An obstacle camera hangs under a flat sensor shelf on a driverless truck and looks forward, 30° down. Design what holds it. The shelf's underside has two M4 threads, 80 mm apart across the truck, and is the datum. The camera weighs 0.38 kg and is 130 mm wide. It has an M5 thread in each end, at half its height, on a common axis 40 mm below the shelf, directly under the line of the two M4 threads. From that axis its body reaches 37 mm forward, 18 mm back and 18 mm up and down. Its angle must be set at installation and then stay. The truck drives indoors on hard wheels. One is needed for each of 200 trucks a year.

The camera's own end threads make the simplest hinge: a U-shaped strap with one screw at each side. Loosened, they let the camera tilt; tightened, they hold it by friction. Medium threadlocker keeps them from shaking loose.

The strap is 3 mm S235, laser-cut 24 mm wide and bent twice with a 3 mm inside radius. It needs no tool of its own. Inside it is 130 mm wide, to suit the camera, and its legs are 56 mm long, which leaves 16 mm of metal below the hinge axis.

Two 4.5 mm holes take the shelf screws, with their heads inside the U. Tilted by 30°, the camera's upper back edge rises 18 x (sin 30° + cos 30°) = 25 mm above the axis. The strap's underside is at 37 mm, so 12 mm remain for the screw heads. The hinge holes are 5.5 mm and round, since all adjustment is by angle.

CAD program (CadQuery, mm):

```python
"""Camera yoke, drawn in its place on the truck: z = 0 is the ground, the shelf's underside is at z = 1752, and forward is -y."""

import cadquery as cq

SIDES = (-1, 1)
POD_LOW = 1750
POD_FLOOR = POD_LOW + 2
CLEAR = {3: 3.4, 4: 4.5, 5: 5.5, 6: 6.6, 8: 9, 10: 11, 12: 13.5, 16: 17.5}

UNDER_CAMERA_AT, UNDER_CAMERA_W = (0, 62, 1712), 130
YOKE_SPOTS = [(s * 40, 62) for s in SIDES]


def u_section(wide, deep, r, t):
    """A channel by its outside sizes and inside radius."""
    outside = cq.Workplane("XY").box(wide, 24, deep, centered=(True, True, False)).edges("|Y and >Z").fillet(r + t)
    inside = cq.Workplane("XY").box(wide - 2 * t, 24, deep - t, centered=(True, True, False)).edges("|Y and >Z").fillet(r)
    return outside.cut(inside)


half = UNDER_CAMERA_W / 2 + 3
_, y, z = UNDER_CAMERA_AT

part = u_section(UNDER_CAMERA_W + 6, 56, 3, 3).translate((0, y, POD_FLOOR - 56))
part = part.cut(cq.Workplane("YZ", origin=(0, y, z)).circle(CLEAR[5] / 2).extrude(half + 1, both=True))
part = (
    part.copyWorkplane(cq.Workplane("XY", origin=(0, 0, POD_FLOOR)))
    .pushPoints(YOKE_SPOTS)
    .hole(CLEAR[4], 3)
)

result = part
```
